Right side wall of a frame that holds film-sealing jaws and a short discharge conveyor. Positions are (upstream of the jaw line, above floor), in mm.

- Rocker bearing: two-bolt flange unit on the outer face at (0, 430), M12 bolts 49.5 above and below. The rocker is longer than the frame is wide, with a journal of 32 mm at this wall and 42 mm at the other. It goes in from downstream after the frame is welded.
- 50 mm square cross tubes, centred at (-676, 1020), (-376, 1020), (574, 1020), (699, 175), (742, 1825).
- Jaw column bars: M10 screws at -75 and -25, heights 170 and 1810.
- Bracket edges: 41 to 53, heights 1260 to 1370; 184 to 364, heights 1689 to 1701.
- Feet under height 100, at -216 and 699.
- Load on the two downstream tubes: 350 N for this side.
- 20 a year.

Everything meets this wall in one plane, so a single 12 mm S235 plate, laser-cut, locates all of it. The thickness gives the bearing's M12 screws 11 mm of thread.

The rocker decides the outline. A 46 mm high slot, open at the downstream edge, runs to 25 mm past the bearing's axis. The 32 mm journal slides in along it, and the flange unit then closes over it, with its threads in solid plate above and below.

An arm reaches downstream for the two discharge tubes. It is 90 mm high at the tip and 235 mm at the root. Even with all 350 N at the far tube, the root sees 350 x 400 / 110,450 = 1.3 MPa.

Two windows with 30 mm corners, placed clear of all tubes and brackets, save about 50 kg and leave about 119 kg. The M10 screws need 11 mm holes.

Without its six screw holes the plate could hold neither the bearing nor the column bars. It has four 11 mm holes, at (-75, 170), (-25, 170), (-75, 1810) and (-25, 1810), and two M12 threads right through, at (0, 380.5) and (0, 479.5). The model shows the threads at their full 12 mm; they are drilled 10.2 mm and tapped.

CAD program (FreeCAD, mm):

```python
"""Right sealer side. x runs upstream, with the jaw line at x = 526; y is the height above the floor; z runs outward from the inner face."""

import FreeCAD as App
import Part
from FreeCAD import Vector

DECK_Z = 1140
BASE_Z = 100
PLATE = 12
FORMER_BELT_T = 6
SHORT_LUG = 88
EXIT_BED_Z = DECK_Z - 1 - FORMER_BELT_T
WING_Z = EXIT_BED_Z - SHORT_LUG
SEALER_Y0 = 250
SEALER_Y1 = 1285
SEALER_Z = 1850
SEALER_TUBE_YS = (-150, 150, 1100)
JAW_Y = 526
ROCKER_Z = 430


def rounded(points, radius):
    """A plate with rounded corners."""
    corners = [Vector(x, y, 0) for x, y in points]
    plate = Part.Face(Part.makePolygon(corners + corners[:1])).extrude(Vector(0, 0, PLATE))
    uprights = [e for e in plate.Edges if abs(e.CenterOfMass.z - PLATE / 2) < 0.001]
    return plate.makeFillet(radius, uprights)


def window(x0, y0, x1, y1):
    """A window from corner to corner."""
    radius = min(30, abs(x1 - x0) / 4, abs(y1 - y0) / 4)
    return rounded([(x0, y0), (x1, y0), (x1, y1), (x0, y1)], radius)


# From the outer face: clearance holes for the column bars' M10 screws, and the flange unit's M12 threads, drawn at their full diameter
holes = [Part.makeCylinder(11 / 2, PLATE, Vector(JAW_Y + x, y, PLATE), Vector(0, 0, -1)) for x in (-75, -25) for y in (170, 1810)]
holes += [Part.makeCylinder(12 / 2, PLATE, Vector(JAW_Y, ROCKER_Z + y, PLATE), Vector(0, 0, -1)) for y in (-49.5, 49.5)]

nose = SEALER_TUBE_YS[0] - 50
edge = [(SEALER_Y0, BASE_Z), (SEALER_Y1, BASE_Z), (SEALER_Y1, SEALER_Z), (SEALER_Y0 + 100, SEALER_Z), (SEALER_Y0 + 100, WING_Z + 10), (nose, WING_Z + 10), (nose, WING_Z - 80), (SEALER_Y0, 820),
        (SEALER_Y0, ROCKER_Z + 23), (JAW_Y + 25, ROCKER_Z + 23), (JAW_Y + 25, ROCKER_Z - 23), (SEALER_Y0, ROCKER_Z - 23)]
windows = [window(640, 260, SEALER_Y1 - 100, 800), window(720, 1130, SEALER_Y1 - 100, 1630)]
piece = rounded(edge, 10).cut(windows + holes)

result = piece
Part.show(result)
```
